A control box hangs under the edge of a cart's deck, open at the front for service. This part is its floor, its two sides and whatever it hangs by. Datum: the middle of the floor's underside, at the rear edge.

- A back plate, 510 mm wide and 273 mm high, closes the rear. A doorway frame is welded on 316 mm in front of it, and a lid goes on top.
- The box hangs from four M6 screws, 274 mm to each side, 36 and 276 mm from the rear.
- The cart's skirt leaves an opening 584 mm wide.
- Each side takes a cable entry plate centred 186 mm from the rear and 187 mm up. It needs a 120 × 46 mm window and four M4 fixings at 136 × 46 mm.
- A gear plate is screwed to the floor with four M5 screws, at 139 and 293 mm from the rear and, seen from the front, 60 mm to the left and 30 mm to the right. Gear: up to 15 kg.
- Dust must stay out. 20 a year.

Every seam is a place for dust to get in, so floor, sides and hanging flanges are one folded sheet. Only the back, the doorway frame and the lid are welded on.

The sheet is 2 mm steel. The gear plate's middle lies 216 mm from the rear, so three quarters of the gear's 147 N hang on the two front M6 screws. That is about 55 N each, so stiffness in handling and welding matters more than strength. The trough is 510 mm wide to match the back plate. Its flanges turn outward to 576 mm overall, which puts the M6 screws outside the sealed space and still passes the skirt's opening with 4 mm on each side. Their 8 mm holes allow for error in the frame.

The windows and all holes are laser cut in the flat. Around each window are four 5.4 mm holes for M4 clinch nuts, since 2 mm is too thin to tap. The flanges are bent first and the sides last. The box is powder coated once it is welded.

The model, in FreeCAD:

```python
"""Box body. Floor, sides and flanges in one sheet; x = 0 is its back edge, and the floor's underside is at z = 113."""

import math

import FreeCAD as App
import Part
from FreeCAD import Vector

BOX_T, BOX_R, BOX_BACK, BOX_FRONT, BOX_SIDE, BOX_LOW, BOX_TOP = 2, 2, 1414, 1734, 255, 113, 386
BOX_FLANGE = 288
BOX_BOLT_Y = 274
BOX_BOLT_X = (1450, 1690)
CLINCH_HOLE = 5.4
GASKET_FITTED = 2
FRAME_BACK = BOX_FRONT - GASKET_FITTED - BOX_T
CHASSIS_X = 1630
CHASSIS_SCREWS = [(x, y) for x in (-77, 77) for y in (-60, 30)]
ENTRY_CUT = (120, 46)
ENTRY_SCREWS = (136, 46)
ENTRY_X = 1600
ENTRY_Z = 300
SIDES = (1, -1)
CORNERS = [(sx, sy) for sx in SIDES for sy in SIDES]


def outline(corners):
    """A polygon in the YZ plane, from pairs of a point and a radius. A radius above 0 rounds that corner."""
    points = [point for point, size in corners]
    bends = []
    for i, (point, size) in enumerate(corners):
        if size == 0:
            bends.append([point])
            continue
        before = (points[i - 1] - point).normalize()
        after = (points[(i + 1) % len(points)] - point).normalize()
        half = before.getAngle(after) / 2
        reach = size / math.tan(half)
        middle = point + (before + after).normalize() * (size / math.sin(half) - size)
        bends.append([point + before * reach, middle, point + after * reach])
    edges = []
    for bend, following in zip(bends, bends[1:] + bends[:1]):
        if len(bend) == 3:
            edges.append(Part.Arc(*bend).toShape())
        edges.append(Part.LineSegment(bend[-1], following[0]).toShape())
    return Part.Face(Part.Wire(edges))


def folded(line, thickness, radius):
    """The section of a bent strip; its metal lies to the right of the line."""
    points = [Vector(0, y, z) for y, z in line]
    ways = [(b - a).normalize() for a, b in zip(points, points[1:])]
    right = [Vector(0, way.z, -way.y) for way in ways]
    near, far = [(points[0], 0)], [(points[0] + right[0] * thickness, 0)]
    for point, before, after, a, b in zip(points[1:], ways, ways[1:], right, right[1:]):
        inside = before.cross(after).x > 0
        near.append((point, radius if inside else radius + thickness))
        far.append((point + (a + b) * (thickness / (1 + a.dot(b))), radius + thickness if inside else radius))
    near.append((points[-1], 0))
    far.append((points[-1] + right[-1] * thickness, 0))
    return outline(near + far[::-1])


def grid(dx, dy):
    return [(sx * dx / 2, sy * dy / 2) for sx, sy in CORNERS]


inner, floor = BOX_SIDE - BOX_T, BOX_LOW + BOX_T
trough = [(-BOX_FLANGE, BOX_TOP), (-inner, BOX_TOP), (-inner, floor), (inner, floor), (inner, BOX_TOP), (BOX_FLANGE, BOX_TOP)]
body = folded(trough, BOX_T, BOX_R).extrude(Vector(FRAME_BACK - BOX_BACK, 0, 0))

# Entries, through both sides
width, height = ENTRY_CUT
entry = Part.makeBox(width, 2 * BOX_FLANGE, height,
                     Vector(ENTRY_X - BOX_BACK - width / 2, -BOX_FLANGE, ENTRY_Z - height / 2))
entry = entry.makeFillet(4, [e for e in entry.Edges if abs(e.Length - 2 * BOX_FLANGE) < 1e-6])
cuts = [entry]
for x, z in grid(*ENTRY_SCREWS):
    cuts.append(Part.makeCylinder(CLINCH_HOLE / 2, 2 * BOX_FLANGE,
                                  Vector(ENTRY_X - BOX_BACK + x, -BOX_FLANGE, ENTRY_Z + z), Vector(0, 1, 0)))

# Bolt holes in the flanges
for x in BOX_BOLT_X:
    for s in SIDES:
        cuts.append(Part.makeCylinder(8 / 2, 2 * BOX_TOP, Vector(x - BOX_BACK, s * BOX_BOLT_Y, 0)))

# Chassis screw holes in the floor
for x, y in CHASSIS_SCREWS:
    cuts.append(Part.makeCylinder(6 / 2, 2 * BOX_LOW, Vector(CHASSIS_X - BOX_BACK + x, y, 0)))

result = body.cut(cuts)
Part.show(result)
```
